Along the top of a knee trainer's aluminium rail runs a slot, 14 mm wide through a 3 mm wall and 557 mm long, open at one end of the rail and round at the other. A 5 mm steel plate travels in its middle, bent at its foot to lie on the carriage, with a 5 mm inner radius. Two strips, one on each edge, must keep fingers and bedding out and still let a grease nozzle in once a year.

Measured from the rail's top face, the top of the plate's foot passes 6 mm below and a swinging eye 11 mm above. The strips meet synthetic PTFE grease and disinfectant, and the plate rubs past them for hours a day at up to 12 mm/s. The yearly need is 2,000.

A constant section, soft enough to rub, is an extrusion cut to length. EPDM bears wiping with disinfectant, and a PTFE grease on PFPE oil. It swells in mineral oil and in PAO, the base of many synthetic greases, so the service instructions must name a PFPE grease.

The section grips the slot's edge in a 3 mm groove, with a 6 mm flange on top and a 3 mm one beneath, so it can be slid in from the rail's end and bonded. The lower flange reaches 4.5 mm down, which leaves 1.5 mm over the flat top of the plate's foot and 0.7 mm between the flange's corner and the plate's bend.

A lip reaches inward to 2.5 mm from the middle. The two lips just touch the 5 mm plate and leave a 5 mm gap elsewhere: too narrow for a finger, wide enough for a nozzle. The lip is 1.4 mm thick at its tip, so it yields rather than drags. The top stands 4 mm above the rail, well under the swinging eye. Each strip is 542 mm long, which leaves the slot uncovered for 8 mm at its open end and 7 mm at its round end, still too short for a finger.

CAD program (CadQuery, mm):

```python
"""Slot strip."""

import cadquery as cq

RAIL_WALL = 3
SLOT_HALF = 7
STRIP_X = (-252, 290)
PLATE_T = 5
STRIP_SECTION = [(PLATE_T / 2, 2.6), (PLATE_T / 2, 4), (10, 3.2), (13, 1.5), (13, 0), (SLOT_HALF, 0), (SLOT_HALF, -RAIL_WALL), (10, -RAIL_WALL), (10, -4.5), (5, -4.5), (5, 1.6)]

result = (
    cq.Workplane("YZ")
    .polyline(STRIP_SECTION)
    .close()
    .extrude((STRIP_X[1] - STRIP_X[0]) / 2, both=True)
)
```
